- Right side of a desk drawer that slides out 254 mm on wood. Datum: the rear face of the drawer front, the track below, and this side's inner face.
- Drawer front: a tongue 6 mm thick, just ahead of the datum, enters the side 4.5 mm. Ahead of it is a pocket 11 mm long and 9 wide.
- Drawer back: 15 mm thick, centred 321 behind, entering 4.5. Bottom: 6 mm thick, centred 23 up, entering 4.
- The case wall is 10 mm outward and the desk top 105 up.
- A cross wall, 18 mm thick, stands 336 behind and must stop the closing drawer. Its notch is open at the top, from 3 mm inward to the case wall, with its floor 75 up.
- Loads: when open, its rear end presses up against the desk top with 26 N; a 75 N jerk forward.
- Seasonal damp; 300 a year.

The open drawer tips, so the side should reach as far back as it can. Its top 20 mm runs on as a horn, 18 mm long, through the notch to the far face of the cross wall. The shoulder below the horn meets the wall and stops the drawer. The horn clears the notch's floor by 8.5 mm, but the 6 mm fillet at its root does so by only 2.5 mm.

Beech wears well as a runner, and wax keeps it sliding. At 9 mm thick it leaves 1 mm of play at the case wall and 4.5 mm of wood behind every groove. It is 103.5 mm high, because beech this wide swells by about 1 mm and the desk top is 105 up.

Sawn and grooved, it is 371 mm long. The front 11 mm fills the pocket, so a jerk presses the tongue against solid wood and does not peel a glue line.

CAD program (OpenSCAD, mm):

```openscad
// Right drawer side.

$fn = 96;

UNDER = 600;  // underside of the case
TOP = 745;  // writing surface
BOARD = 18;
PLY = 6;
DECK = TOP - BOARD;  // underside of the desk top
SPARE = 0.5;  // at loose edges of panels
CORNER_R = 6;
GROOVE_W = PLY + SPARE;
WELL_Y = 402;
RAIL_T = 22;
SILL = UNDER + RAIL_T;
WALL_H = DECK - SILL;
WALL_Y = WELL_Y - BOARD;  // front face of the cross wall
FRONT_Y = 14;
FRONT_T = 34;  // at the lower edge
BOX_Y = FRONT_Y + FRONT_T;
HEAD_ROOM = 1.5;  // over the drawer's front and sides: the beech swells by about 1 across its grain
DRAWER_H = WALL_H - HEAD_ROOM;
DRAWER_T = 9;  // sides
DADO_D = 4.5;  // their grooves
FIT = 0.1;  // room for glue
BOX_L = WALL_Y - BOX_Y;
HORN_L = BOARD;
HORN_H = 20;
TONGUE = 6;  // tongue of the front
STUB = 11;  // the side's end ahead of it
END_T = 15;
END_Y = BOX_L - 15;
FLOOR_Z = 645;
hand = 1;
eps = 0.01;

module profile() {
    // round the inner corner under the horn
    offset(r = -CORNER_R) offset(delta = CORNER_R)
        polygon([
            [-TONGUE - STUB, 0],
            [BOX_L, 0],
            [BOX_L, DRAWER_H - HORN_H],
            [BOX_L + HORN_L, DRAWER_H - HORN_H],
            [BOX_L + HORN_L, DRAWER_H],
            [-TONGUE - STUB, DRAWER_H]
        ]);
}

module dado(y, width) {
    translate([-DADO_D, y - width / 2 - FIT, -eps])
        cube([2 * DADO_D, width + 2 * FIT, DRAWER_H + 2 * eps]);
}

module floor_groove() {
    translate([-DADO_D, 0, FLOOR_Z - SILL - GROOVE_W / 2])
        cube([2 * DADO_D, BOX_L + eps, GROOVE_W]);
}

mirror([hand < 0 ? 1 : 0, 0, 0])
    difference() {
        rotate([90, 0, 90])
            linear_extrude(height = DRAWER_T)
                profile();
        dado(-TONGUE / 2, TONGUE);
        dado(END_Y, END_T);
        floor_groove();
    }
```
